A truck's plastic hood ends at an upright steel partition. People lean on that rear edge, and the thin hood would bend. Four small supports, spread across the width, have to catch it.

- Partition: vertical, 6 mm steel, can be welded to. Its front is flat up to about 8 mm below the underside of the hood's rear edge; above that it bends backwards, with an outside radius of 12 mm.
- Hood: 4 mm thick; its rear edge stops 2 mm in front of the partition. From there its underside falls forwards by less than 12°.
- The hood slides on from the front and must not catch or rattle on the supports.
- Load: a hand's weight, taken as 300 N on any one support.
- Indoors, dry.
- 1,200 a year.

A small upright plate does this, welded to the partition by its back edge. It is laser-cut from 6 mm S235 and needs no bend.

It reaches 24 mm forwards, which puts 22 mm under the hood. Its back edge is 24 mm high, but the top 7 mm faces the partition's bend and stands up to 2.3 mm off it, so only the lower 17 mm is welded. With all 300 N at the tip, the root sees 300 x 24 / 289 = 25 MPa over that height, so the size follows from handling and welding rather than strength.

The top is level for the first 2 mm and then falls by 6 mm over the next 22, steeper than the hood. Set 1 mm below the hood's rear edge, it stays clear until someone leans there. The hood then touches near its edge, where it needs the support, and not at the plate's tip. The two front corners are rounded by 2 mm, so they can't score the hood as it slides on.

The model, in CadQuery:

```python
"""Hood rest."""

import cadquery as cq

REST_T = 6

# side view (x, z)
result = (
    cq.Workplane("XZ")
    .polyline([(0, -24), (0, 0), (-2, 0), (-24, -6), (-24, -12)])
    .close()
    .extrude(REST_T / 2, both=True)
    .edges("|Y")
    .edges("<X")
    .fillet(2)
)
```
